- The front body bolt of a car subframe clamps this part to the body, one on each side.
- Datum: x outboard, y forward from the rail axis abreast of the crossmember.
- Bolt: M14 8.8, flange 29 mm, at (32, 191), pulling 51 kN. The frame must shift at least 1.5 mm each way before tightening.
- The part is welded to the flat body-side face of a console shell. That face narrows forward: x about −23 to 6 at y = 125, 2 to 14 at y = 150, ending near y = 159.
- The body's seat is parallel to that face and 4.8 mm beyond it.
- Side load: 16 kN of cornering over eight such bolts, 2 kN here, held by friction.
- Outdoors, road salt.
- 400,000 a year, half for each side.

The body seat lies 4.8 mm off the console, so one flat plate fills the space and the bolt clamps solid metal. I take 4.76 mm S355MC and cut outline and hole in one compound die.

The hole is a slot, 18 mm wide and 24 long. The M14 bolt can move 2 mm sideways and 5 mm lengthwise. Under the 29 mm flange about 298 mm² of steel remains: 51,000/298 ≈ 171 MPa, about half of yield.

The loop keeps 8 mm of land beside and ahead of the slot. Behind it the plate widens and runs back to about y = 120, which gives about 40 mm of lap on the console for the weld.

Because it is flat and has no bends, the same piece turned over fits the other side, so one die makes all 400,000.

CAD program (CadQuery, mm):

```python
"""Eye."""

import cadquery as cq

THICK = 4.76
BODY_HOLE = 18
EYE_PLAN = [(49, 211, 16), (15, 211, 16), (15, 180, 3), (6, 178, 4), (-16, 132, 6), (6, 118, 6), (49, 166, 15)]
EYE_HOLE = (32, 191, 24, BODY_HOLE)

eye = cq.Workplane("XY").polyline([c[:2] for c in EYE_PLAN]).close().extrude(THICK / 2, both=True)
for x, y, radius in EYE_PLAN:
    eye = eye.edges(cq.selectors.NearestToPointSelector((x, y, 0))).fillet(radius)

hole = (
    cq.Workplane("XY")
    .center(*EYE_HOLE[:2])
    .slot2D(*EYE_HOLE[2:], angle=90)
    .extrude(THICK, both=True)
)

result = eye.cut(hole)
```
